Design the side plate of a forked arm that swings level between a driven shoulder and a free elbow, 110 mm apart. Each arm has one plate below and one above, and both should be the same piece. With the shoulder axis as datum, each axis has a flanged ball bearing, 12 mm across and 4 mm wide, with a 13.5 mm flange 1 mm thick on the outer face. A drive hub 42 mm across meets the lower plate and holds it by three M3 bolts at 17 mm radius: one to each side and one opposite the elbow. A block between the plates takes M3 screws 49 and 76 mm along the arm. The servo brings up to 2.5 N m. Cameras must see through the arm. Twenty plates are needed a year, for indoor use.

Clear 6 mm acrylic, laser-cut, answers the camera and the small number. The outline is symmetrical about the arm's centreline, so a plate turned over serves as the other side.

The arm is 23 mm wide, which leaves 5.5 mm round the elbow bearing. If one plate took all the torque, 2500 N mm on 6 × 23² / 6 = 529 mm³ would give 4.7 MPa. At the shoulder a 42 mm disc matches the hub.

Each hub bolt carries 2500 / 17 / 3 = 49 N, or 2.7 MPa on the hole's side. These holes are 3.1 mm, a close fit, because they centre the arm and pass the torque in shear. A fourth hole of that size lies toward the elbow. The block's screws only clamp, so they get 3.4 mm.

The bearing seats are reamed to 11.97 mm for a light press fit, with a 0.3 mm lead-in on the outer face.

The model, in FreeCAD:

```python
"""Link plate. Main plate of an inner link, outer face up."""

import math

import FreeCAD as App
import Part
from FreeCAD import Vector

INNER = 110
THICK = 6
LINK_W = 23
DISC_D = 42
DISC_R = 17
DISC_HOLES = [(DISC_R, 0), (0, DISC_R), (-DISC_R, 0), (0, -DISC_R)]
BLOCK_AT = 62.5
BLOCK_PITCH = 27
FORK_SCREWS = [(BLOCK_AT + s * BLOCK_PITCH / 2, 0) for s in (-1, 1)]
BEARING_D = 12
SEAT, LEAD_IN = 11.97, 0.3  # up to 0.03 tight, 7 MPa in the acrylic; the pivot bolts trap the flanges
CLEAR = {2: 2.4, 2.5: 2.9, 3: 3.4, 4: 4.5, 5: 5.5, 6: 6.6}
FITTED = 3.1  # holes of the M3 bolts that carry the servo's torque in shear


def hole(x, y, diameter):
    return Part.makeCylinder(diameter / 2, THICK + 2, Vector(x, y, -1))


# outline: the disc runs into the straight sides of the link
half_w = LINK_W / 2
neck = math.sqrt((DISC_D / 2) ** 2 - half_w ** 2)
disc_top, disc_bottom = Vector(neck, half_w, 0), Vector(neck, -half_w, 0)
end_top, end_bottom = Vector(INNER, half_w, 0), Vector(INNER, -half_w, 0)
outline = Part.Wire([
    Part.LineSegment(disc_bottom, end_bottom).toShape(),
    Part.Arc(end_bottom, Vector(INNER + half_w, 0, 0), end_top).toShape(),
    Part.LineSegment(end_top, disc_top).toShape(),
    Part.Arc(disc_top, Vector(-DISC_D / 2, 0, 0), disc_bottom).toShape(),
])
plate = Part.Face(outline).extrude(Vector(0, 0, THICK))

# bearing seats with a 90 degree lead-in at the top
sink_r = BEARING_D / 2 + LEAD_IN
for x in (0, INNER):
    plate = plate.cut(hole(x, 0, SEAT))
    plate = plate.cut(Part.makeCone(0, sink_r, sink_r, Vector(x, 0, THICK - sink_r)))

for x, y in DISC_HOLES:
    plate = plate.cut(hole(x, y, FITTED))
for x, y in FORK_SCREWS:
    plate = plate.cut(hole(x, y, CLEAR[3]))

result = plate
Part.show(result)
```
